On the drone's landing gear, a horizontal rail meets a leaning leg, and this part joins them. The axes cross; call that point the origin.

The leg is a carbon tube, 18 mm in diameter, 20° from vertical, running through without holes. The rail is an aluminium tube, 16 mm in diameter. Its end stands 16 mm from the origin, and it has a horizontal cross hole of 3.4 mm at 32 mm. The height on the leg is set at assembly, and the rail must come out sideways for repair, since its other end is held too.

In a 3 g landing the rail presses down with 118 N and pulls along its axis with about 210 N. Wet grass, −20 to 50 °C. Four per aircraft make 6,000 a year.

The leg may not be drilled, so a slit collar grips it, 40 mm long with a bore of 18.05 mm. An M3 screw through two ears, 15.2 mm from the leg's axis, closes the 1.6 mm slit. At 0.4 N m above the lock nut's own drag it pulls with about 670 N. Two faces at a friction of 0.15 then hold 200 N, against 118 × cos 20° = 111 N down the leg. The leg's top leans toward the rail's side, so the rail's pull takes 210 × sin 20° = 72 N off that and leaves 39 N; the collar holds even without this help.

For the rail there is an open trough, not a closed socket, so the tube can be laid in and taken out sideways. It has a radius of 8.05 mm, walls of about 3 mm, and reaches 45 mm from the leg's axis. One M3 screw through the rail's hole and a boss behind the trough takes the 210 N pull.

Two tubes meeting at 20° off square would be awkward to machine. PA6-GF30 is moulded to that shape, with slides for the leg's bore and the slit, and does not corrode against carbon.

The part in FreeCAD (millimetres):

```python
"""Rail clamp."""

import math
import FreeCAD as App
import Part
from FreeCAD import Vector

ARM_Z = 560
CLEAR_M3 = 3.4
BODY_BOTTOM = -30
LEG_D = 18
LEG_LEAN = 20
LEG_X = 104
CLAMP_R, CLAMP_PLAY, CLAMP_SLIT, CLAMP_EAR, CLAMP_BOLT = 12, 0.05, 1.6, 5, 15.2
SKID_Z = 16
RAIL_D = 16
RAIL_Z = 343
RAIL_SCREW_X = 140
RAIL_CLAMP_L, RAIL_SOCKET_END = 40, 127


def tan(degrees):
    return math.tan(math.radians(degrees))


def prism(points, z0, z1):
    """A polygon in XY, extruded from z0 to z1."""
    corners = [Vector(x, y, z0) for x, y in points]
    return Part.Face(Part.makePolygon(corners + corners[:1])).extrude(Vector(0, 0, z1 - z0))


SKID_X = LEG_X + (ARM_Z + BODY_BOTTOM - SKID_Z) * tan(LEG_LEAN)
RAIL_CLAMP_X = SKID_X - (RAIL_Z - SKID_Z) * tan(LEG_LEAN)
LEG_BORE = LEG_D + CLAMP_PLAY
EAR_END = CLAMP_BOLT + 3.8


def clamp_ear(z0, z1):
    """A flat ear beside the leg, in the XZ plane, with draft both ways."""
    rings = []
    for y in (-CLAMP_EAR, 0, CLAMP_EAR):
        by = abs(y) * tan(2)
        end, low, high = EAR_END - by, z0 + by, z1 - by
        corner = 2 - (2 - math.sqrt(2)) * by
        points = [(8, low), (end - corner, low), (end, low + corner),
                  (end, high - corner), (end - corner, high), (8, high), (8, low)]
        rings.append(Part.makePolygon([Vector(x, y, z) for x, z in points]))
    return Part.makeLoft(rings, True, True)


def clamp_slit(z0, z1, start=7):
    end = EAR_END + 3
    near = CLAMP_SLIT / 2
    far = near + (end - start) * tan(0.6)
    return prism([(start, -near), (end, -far), (end, far), (start, near)], z0, z1)


def across(diameter, x, z):
    return Part.makeCylinder(diameter / 2, 40, Vector(x, -20, z), Vector(0, 1, 0))


# the horizontal plane, as the leg's fittings see it
LEAN = App.Rotation(Vector(0, 1, 0), LEG_LEAN)
LEVEL_UP = LEAN.multVec(Vector(0, 0, 1))
RAIL_WAY = LEAN.multVec(Vector(-1, 0, 0))
RAIL_SOCKET_R, RAIL_BOSS = RAIL_D / 2 + 3, RAIL_D / 2 + 8
RAIL_SCREW_AT = RAIL_WAY * (RAIL_CLAMP_X - RAIL_SCREW_X)


def rail_profile(radius, *points):
    """A half circle on the -Y side of the rail's axis, closed through the points."""
    def at(x, y):
        return LEVEL_UP * x + Vector(0, y, 0)

    arc = Part.Arc(at(radius, 0), at(0, -radius), at(-radius, 0)).toShape()
    corners = [at(-radius, 0), *[at(x, y) for x, y in points], at(radius, 0)]
    lines = [Part.makeLine(a, b) for a, b in zip(corners, corners[1:])]
    return Part.Face(Part.Wire([arc, *lines]))


def make_rail_clamp():
    """A slit collar on the leg, with a trough that the cross rail is bolted into. z runs up the leg, 20 degrees from vertical."""
    mouth = RAIL_CLAMP_X - RAIL_SOCKET_END
    r = RAIL_D / 2 + 0.05

    trough = rail_profile(r, (-r - 0.4, CLAMP_R), (r + 0.4, CLAMP_R)).extrude(RAIL_WAY * (mouth + 1))
    wall = 1.2 - CLAMP_R
    trough = trough.common(prism([(-60, -CLAMP_R), (wall - 2 * CLAMP_R * tan(2), -CLAMP_R),
                                  (wall, CLAMP_R), (-60, CLAMP_R)], -40, 40))

    socket = rail_profile(RAIL_SOCKET_R).extrude(RAIL_WAY * mouth)
    boss = Part.makeCone(4.4, 4.4 - (RAIL_BOSS - 2) * tan(1.5), RAIL_BOSS - 2,
                         RAIL_SCREW_AT + Vector(0, -2, 0), Vector(0, -1, 0))
    base = Vector(0, 0, -RAIL_CLAMP_L / 2)
    collar = Part.makeCylinder(CLAMP_R, RAIL_CLAMP_L, base)

    clamp = collar.fuse(socket).fuse(boss).removeSplitter()
    clamp = clamp.cut(trough)
    clamp = clamp.fuse(clamp_ear(-8, 8)).removeSplitter()
    clamp = clamp.cut(Part.makeCylinder(LEG_BORE / 2, RAIL_CLAMP_L, base))
    clamp = clamp.cut(clamp_slit(-RAIL_CLAMP_L, RAIL_CLAMP_L))
    clamp = clamp.cut(across(CLEAR_M3, CLAMP_BOLT, 0))
    clamp = clamp.cut(across(CLEAR_M3, RAIL_SCREW_AT.x, RAIL_SCREW_AT.z))
    return clamp.removeSplitter()


result = make_rail_clamp()
Part.show(result)
```
